- A drawer tips down at the front when it is pulled out. This piece holds its rear end down.
- It runs from front to back over the middle of the drawer, between a stop bar and the rear rail of the cabinet's top frame. Their facing sides are 247.5 mm apart.
- Datum: the underside of the rear rail. The drawer's slider, 40 mm wide, passes from that rail onto this piece, so the two undersides must be level.
- A glass pane lies 15 mm above the datum. Leave at least 2 mm free under it.
- Load: up to 35 N upward from the slider, at any point along the length.
- Rain can reach it. Make 10,000 a year.

Height decides this part. Of the 15 mm under the glass, 13 mm may be used. A 16 mm tube would touch the pane, while 12 x 12 x 1 mm tube leaves 3 mm.

It is S235, sawn square to 247.5 mm, butt welded to the stop bar and the rear rail, and powder coated with them. The underside has no holes, and the weld to the rear rail is ground flush there before coating, so nothing catches the slider, which is much wider than the tube and cannot drop off its edge.

If the full 35 N acted at mid-length, the moment would be 35 x 247.5 / 4 = 2.2 N·m, or about 16 MPa.

The part in CadQuery (millimetres):

```python
"""Top kicker. x runs from front to back and z up; the origin is the middle of the tube, so the brief's datum lies at z = -6."""

import cadquery as cq

SLIM = 12  # square tube between drawer and glass
WALL, CORNER = 1, 1.5  # its wall and outside corner radius
STRIP = 2.5  # thickness of the drawer's stop plate, which travels between the rear rail and the stop bar
DRAWER_TRAVEL = 245  # a third of it stays in the cabinet
KICKER_L = DRAWER_TRAVEL + STRIP  # from the stop bar to the top frame's rear rail


def tube(size, length):
    """Square tube along x."""
    inside = size - 2 * WALL
    bore = cq.Workplane("XY").box(length, inside, inside).edges("|X").fillet(CORNER - WALL)
    return cq.Workplane("XY").box(length, size, size).edges("|X").fillet(CORNER).cut(bore)


result = tube(SLIM, KICKER_L)
```
